- Stub shaft that drives a brush roller from a belt pulley. It stays in place when the roller is pulled off by hand.
- Datum: the bearing's face toward the roller; outward is positive.
- Bearing: double row, 8 × 22 × 11, from 0 to 11.
- Pulley: 8 mm bore, from 14 to 31.5, with a set screw; belt middle at 25.5.
- Roller: ends at −1.5. Its socket is 8.06 mm wide and 18.4 mm deep. A slot 3.8 mm wide and 12 mm deep crosses its 30 mm core.
- Torque 0.9 N m peak at 600 rpm; belt pull up to 70 N.
- Dust and damp hair. 100 a year.

The roller must slide on and off, so its torque can't go through a clamp. A cross hole 9 mm from the inner end takes a 3 mm spring pin, which drops into the roller's slot.

The shaft is one plain diameter, 51 mm long. It ends 0.4 mm short of the socket's floor and flush with the pulley. Bar of 303 stainless is sawn, drilled and ground to 7.98 mm; it resists the damp and machines easily. The 0.02 mm under the bearing's bore leaves room for retaining compound, so no shoulder or ring is needed.

The belt pulls 20 mm outside the bearing's middle: 70 × 20 = 1,400 N mm. On an 8 mm shaft that is 28 MPa, so nothing thicker is called for.

The part in FreeCAD (millimetres):

```python
"""Roller shaft. A stub that stays in its bearing; its cross pin drives the roller.

It lies along z, outward positive. The bearing's face toward the roller is at z = 186.
"""

import FreeCAD as App
import Part
from FreeCAD import Vector

HEAD_Y = 189
BRUSH_BEARING = (8, 22, 7)
DRIVE_BEARING = (8, 22, 11)
DRIVE_SEAT = 8
ROLLER_SHAFT_D = BRUSH_BEARING[0] - 0.02
ROLLER_SOCKET = 18
ROLLER_PIN = (3, 24)
DRIVE_BEARING_Y = HEAD_Y + DRIVE_SEAT - DRIVE_BEARING[2]
ROLLER_END = DRIVE_BEARING_Y - 1.5
ROLLER_PIN_Y = ROLLER_END - ROLLER_SOCKET / 2
BELT_W = 9
PULLEY_Y = 200
PULLEY_HUB = 5.5


def rod(d, start, end):
    """A cylinder from one point to another."""
    way = Vector(*end) - Vector(*start)
    return Part.makeCylinder(d / 2, way.Length, Vector(*start), way)


BELT_Y = PULLEY_Y + PULLEY_HUB + 1.5 + BELT_W / 2
SHAFT_Y = (ROLLER_END - ROLLER_SOCKET, BELT_Y + BELT_W / 2 + 1.5)

shaft = rod(ROLLER_SHAFT_D, (0, 0, SHAFT_Y[0]), (0, 0, SHAFT_Y[1]))
shaft = shaft.cut(rod(ROLLER_PIN[0], (-5, 0, ROLLER_PIN_Y), (5, 0, ROLLER_PIN_Y)))

result = shaft
Part.show(result)
```
